One of four uprights that carry the load shelf of a warehouse vehicle, this one stands on a steel deck at the rear left corner. Heights are from the deck, depths from the post's rear face. The deck has a 9 mm hole at a depth of 40 mm. A crossbar, 40 x 40 mm with an M8 thread in its end, meets the inner side 20 mm up and 20 mm deep. The shelf's end bar is bolted to the front face at 722 mm, and its height is adjusted on site. A panel is screwed to the rear face at 835, 1,085 and 1,335 mm; small brackets sit on the front face between 280 and 920 mm. The post takes 500 N downward and 100 N sideways at the shelf. Build rate: 20 a year.

Most of what meets this post must slide up and down, so it is slotted 6063 profile, 40 x 60 mm, with one slot in front and one behind. It is sawn to 1,370 mm, which leaves 35 mm above the highest panel screw, then drilled, tapped and anodised.

As a cantilever, 100 N at 722 mm makes 72 Nm. Across the 40 mm side that is 10 MPa and 1.2 mm of lean. The foot is held by one M8 in the profile's core, tapped 26 mm deep. With a lever of 20 mm to the foot's edge, the screw must hold 3.6 kN, which its preload covers. This single screw is the joint to watch.

The crossbar's screw enters through a 14 mm hole in the outer face. Its 13 mm head passes the core and bears on the inner wall, so the joint needs no bracket.

CAD program (FreeCAD, mm):

```python
"""Rear left post. It stands on z = 0 with its front core on the z axis; +y looks to the front, +x outward, and the rear face lies at y = -40."""

import math
import FreeCAD as App
import Part
from FreeCAD import Vector

CLEAR = {3: 3.4, 4: 4.5, 5: 5.5, 6: 6.6, 8: 9, 10: 10.5, 12: 13.5}  # clearance holes, by thread
LOW_DECK = 245
BAR, POST_DEPTH, WALL, RIB, CORE_D, CAP_T = 40, 60, 2.5, 2, 6.8, 3
SLOT_W, SLOT_LIP, SLOT_DEPTH = 8.2, 4.5, 12
REAR_TOP = 1618
REAR_CROSSBAR_Z = LOW_DECK + BAR / 2
X, Y, Z = Vector(1, 0, 0), Vector(0, 1, 0), Vector(0, 0, 1)


def bores(shape, d, points, way, depth):
    for p in points:
        shape = shape.cut(Part.makeCylinder(d / 2, depth, p, way))
    return shape


def drilled(shape, d, points, way, depth):
    """Blind holes that end in a drill's point."""
    shape = bores(shape, d, points, way, depth)
    for p in points:
        shape = shape.cut(Part.makeCone(d / 2, 0, 0.3 * d, p + way * depth, way))
    return shape


def round_uprights(solid, radius):
    """Rounds all the edges that run along z."""
    return solid.makeFillet(radius, [e for e in solid.Edges if e.BoundBox.ZLength > 1])


def slot(face, length):
    """The T-slot of size 8 in a face that looks along +y."""
    half = [(SLOT_W / 2, face), (SLOT_W / 2, face - SLOT_LIP), (10, face - SLOT_LIP), (10, face - 9), (7, face - SLOT_DEPTH)]
    points = [Vector(x, y, 0) for x, y in half + [(-x, y) for x, y in half[::-1]]]
    return Part.Face(Part.makePolygon(points + points[:1])).extrude(Z * length)


def void(face, middle, length):
    """The hollow between the outer wall, the rib, the core and the slot's walls, on the +x side of the first core."""
    side, core_r, core_y = BAR / 2 - WALL, 6.5, 0.5
    top = Vector(math.sqrt(core_r**2 - (5.5 - core_y) ** 2), 5.5, 0)
    bottom = Vector(5, core_y - math.sqrt(core_r**2 - 5**2), 0)
    rib_y = middle + RIB / 2
    points = [
        bottom,
        Vector(5, rib_y, 0),
        Vector(side, rib_y, 0),
        Vector(side, face - WALL, 0),
        Vector(12.5, face - WALL, 0),
        Vector(12.5, 10, 0),
        Vector(8, 5.5, 0),
        top,
    ]
    edges = [Part.LineSegment(a, b).toShape() for a, b in zip(points, points[1:])]
    edges.append(Part.Arc(top, Vector(core_r, core_y, 0), bottom).toShape())
    return round_uprights(Part.Face(Part.Wire(edges)).extrude(Z * length), 1.2)


def profile(length, depth=POST_DEPTH):
    """40 x 60 with a core and a slot at each narrow face; the first core lies at the origin
    and its slot toward +y. The ribs inside are those of the supplier's section"""
    face, middle = BAR / 2, (BAR - depth) / 2
    bar = round_uprights(Part.makeBox(BAR, depth, length, Vector(-BAR / 2, face - depth, 0)), 4)
    right = void(face, middle, length)
    hollows = [right, right.mirror(Vector(0, 0, 0), X), slot(face, length), Part.makeCylinder(CORE_D / 2, length)]
    hollows += [h.mirror(Vector(0, middle, 0), Y) for h in hollows]
    return bar.cut(hollows)


CORE_THREAD, ACCESS_D, ACCESS_DEPTH = 26, 14, 30  # a screw's head goes in past the core and bears on the far wall
SECOND_CORE = BAR - POST_DEPTH
REAR_POST = (REAR_TOP - CAP_T - LOW_DECK, [REAR_CROSSBAR_Z - LOW_DECK])


def make_post(length, crossbars, outside):
    """The crossbars' screws go in through the face that looks along outside."""
    stations = [Vector(outside * BAR / 2, SECOND_CORE, z) for z in crossbars]
    post = profile(length)
    post = drilled(post, ACCESS_D, stations, X * -outside, ACCESS_DEPTH)
    post = bores(post, CLEAR[8], stations, X * -outside, BAR)
    return bores(post, 8, [Vector(0, 0, 0)], Z, CORE_THREAD)


side = -1

result = make_post(*REAR_POST, -side)
Part.show(result)
```
